Each end of a tile cutter's two 25 mm rails lies in a half-round cradle on a cast post. Design the cap that closes the cradle and locks the rail. All four are the same, 16,000 a year.

From the rail's axis:
- The cradle is 34 mm long; the post's top is 0.5 mm below the axis.
- Inboard, the post has a tongue 18 mm thick with a 5 mm pin, 32 mm long, 24 mm out and 8.5 mm down.
- Outboard, it has an M6 thread 20 mm out, in a machined land 1.2 mm below the axis.

The rail must neither slide nor rattle. Snapping a tile lifts it and pries at its end, with up to 4.9 kN on one point over the rail. The rail's size and the castings' coats vary, and the lock must not depend on them.

If the cap clamped the rail directly, every tenth of paint or casting scatter would change the grip. So the two tasks are split. One M6 screw draws the cap down on the post's land, leaving it 0.2 mm clear of the rail, and an M6 set screw through the crown locks the rail. At 3 N·m it presses with about 3/(0.2 x 0.006) = 2.5 kN.

It is die cast in A380, drilled, tapped and powder coated. Two ears, each 7.4 mm thick, straddle the tongue with 0.6 mm of gap a side. A strap 21 mm wide raises the crown to 20 mm, which gives the set screw about 7 mm of thread.

The weak spot is the metal round that thread. As a plain beam between pin and screw, the cap takes 4900 x 20 x 24/44 = 53,500 N·mm there at 4.9 kN. Less the hole, its section modulus is about 163 mm³, so the stress is about 330 MPa: twice the alloy's yield of 160 MPa and level with its tensile strength. The cap may crack there, not only bed in. Before the die is cut, the strap must run the cap's full 34 mm and its crown rise to 22 mm, which brings the estimate down to about 140 MPa. It still needs a load test.

CAD program (OpenSCAD, mm):

```openscad
// Rail cap.

$fn = 96;

DRAFT = 1.5;
CORE_DRAFT = 3;
RAIL_D = 25;
POST_T = 18;
RING_R = 18;
CLAMP_GAP = 1;
CAP_L = 34;
CAP_SCREW_Y = 20;
CAP_SEAT_Z = 11;
CAP_BOSS_W = 21;
CAP_CROWN = 20;
HINGE_D = 5;
HINGE_Y = -24;
HINGE_Z = -8.5;
// the cap is screwed down on its land, clear of the rail, which its set screw locks (3 Nm)
CAP_LAND = -1.2;
CAP_PLAY = 0.4;
CAST_GAP = 0.6;

eps = 0.01;

// Hinged inboard on two ears and drawn down outboard by one screw; its origin is on the rail's axis.
joint = CLAMP_GAP / 2;
half = CAP_BOSS_W / 2;

// arc of radius r in the convex corner p, on the way from a to b (counterclockwise)
function fillet(a, p, b, r, n = 24) =
    let (
        u = (a - p) / norm(a - p),
        v = (b - p) / norm(b - p),
        bisect = acos(u * v) / 2,
        centre = p + (u + v) / norm(u + v) * r / sin(bisect),
        from = p + u * r / tan(bisect) - centre,
        start = atan2(from.y, from.x),
        sweep = 180 - 2 * bisect
    )
    [for (i = [0:n]) centre + r * [cos(start + sweep * i / n), sin(start + sweep * i / n)]];

// extrudes a profile drawn in Y and Z along X, both ways
module along_x() {
    rotate([90, 0, 90])
        linear_extrude(2 * CAP_L, center = true)
            children();
}

// rectangular block that narrows upwards by the draft
module drafted_rect(size, h) {
    t = h * tan(DRAFT);
    linear_extrude(h, scale = [1 - 2 * t / size.x, 1 - 2 * t / size.y], slices = 1)
        square(size, center = true);
}

// rounded corner of a drafted block
module drafted_corner(x, y, r, h, taper) {
    translate([x, y, 0])
        cylinder(h = h, r1 = r, r2 = r - h * tan(taper));
}

module ear_profile() {
    p = [
        [HINGE_Y - 5.5, joint],
        [HINGE_Y - 5, HINGE_Z - 5.2],
        [HINGE_Y + 5, HINGE_Z - 5.2],
        [HINGE_Y + 5.5, joint],
        [-13, joint],
        [-13, 8],
        [HINGE_Y - 5, 3.5]
    ];
    polygon(concat(
        [p[0]],
        fillet(p[0], p[1], p[2], 4.9),
        fillet(p[1], p[2], p[3], 4.9),
        [p[3], p[4], p[5]],
        fillet(p[5], p[6], p[0], 2.5)
    ));
}

// the ring and the root of the ears, above the joint
module ring() {
    intersection() {
        along_x() {
            circle(RING_R, $fn = 192);
            ear_profile();
        }
        translate([0, 0, joint])
            drafted_rect([CAP_L, 80], 20);
    }
}

// boss for the clamp screw
boss_end = CAP_SCREW_Y + half;

module boss() {
    h = 16.5;
    translate([0, 0, joint])
        hull() {
            translate([0, (boss_end - 9) / 2, 0])
                drafted_rect([CAP_BOSS_W, boss_end - 9], h);
            for (side = [-1, 1])
                drafted_corner(side * (half - 9), boss_end - 9, 9, h, DRAFT);
        }
}

// strap over the crown, for the set screw
module strap() {
    intersection() {
        along_x()
            circle(CAP_CROWN, $fn = 192);
        translate([0, 0, joint])
            drafted_rect([CAP_BOSS_W, 80], 21);
    }
}

// the two ears, below the joint
ear_in = POST_T / 2 + CAST_GAP;
ear_x = (ear_in + CAP_L / 2) / 2;

module ears() {
    intersection() {
        along_x()
            ear_profile();
        for (side = [-1, 1])
            translate([side * ear_x, -20, joint])
                mirror([0, 0, 1])
                    drafted_rect([CAP_L / 2 - ear_in, 40], 16);
    }
}

// land
land_x = POST_T / 2;
land_end = CAP_SCREW_Y + 9;

module land() {
    h = joint - CAP_LAND;
    translate([0, 0, joint])
        mirror([0, 0, 1])
            hull() {
                for (side = [-1, 1])
                    drafted_corner(side * (land_x - 1), 14.5, 1, h, CORE_DRAFT);
                // outboard half of the large corners
                intersection() {
                    for (side = [-1, 1])
                        drafted_corner(side * (land_x - 8), land_end - 8, 8, h, CORE_DRAFT);
                    translate([-land_x - 1, land_end - 8, -1])
                        cube([2 * land_x + 2, 9, h + 2]);
                }
            }
}

// rail bore, then the cored screw seat and screw hole
module rail() {
    along_x()
        circle(d = RAIL_D + CAP_PLAY, $fn = 192);
}

module seat() {
    h = 17 - CAP_SEAT_Z;
    translate([0, CAP_SCREW_Y, CAP_SEAT_Z])
        cylinder(
            h = h + eps,
            r1 = 11.5 / 2 - h * tan(CORE_DRAFT),
            r2 = 11.5 / 2 + eps * tan(CORE_DRAFT)
        );
}

module screw_hole() {
    h = CAP_SEAT_Z - CAP_LAND;
    translate([0, CAP_SCREW_Y, CAP_LAND - eps])
        cylinder(
            h = h + 2 * eps,
            r1 = 7.6 / 2 - (h + eps) * tan(2),
            r2 = 7.6 / 2 + eps * tan(2)
        );
}

// M6 set screw through the crown, and the hinge pin
module set_screw() {
    translate([0, 0, CAP_CROWN + 1 - 12])
        cylinder(h = 12, d = 6);
}

module hinge_pin() {
    along_x()
        translate([HINGE_Y, HINGE_Z])
            circle(d = HINGE_D + 0.2);
}

difference() {
    union() {
        ring();
        boss();
        strap();
        ears();
        land();
    }
    rail();
    seat();
    screw_hole();
    set_screw();
    hinge_pin();
}
```
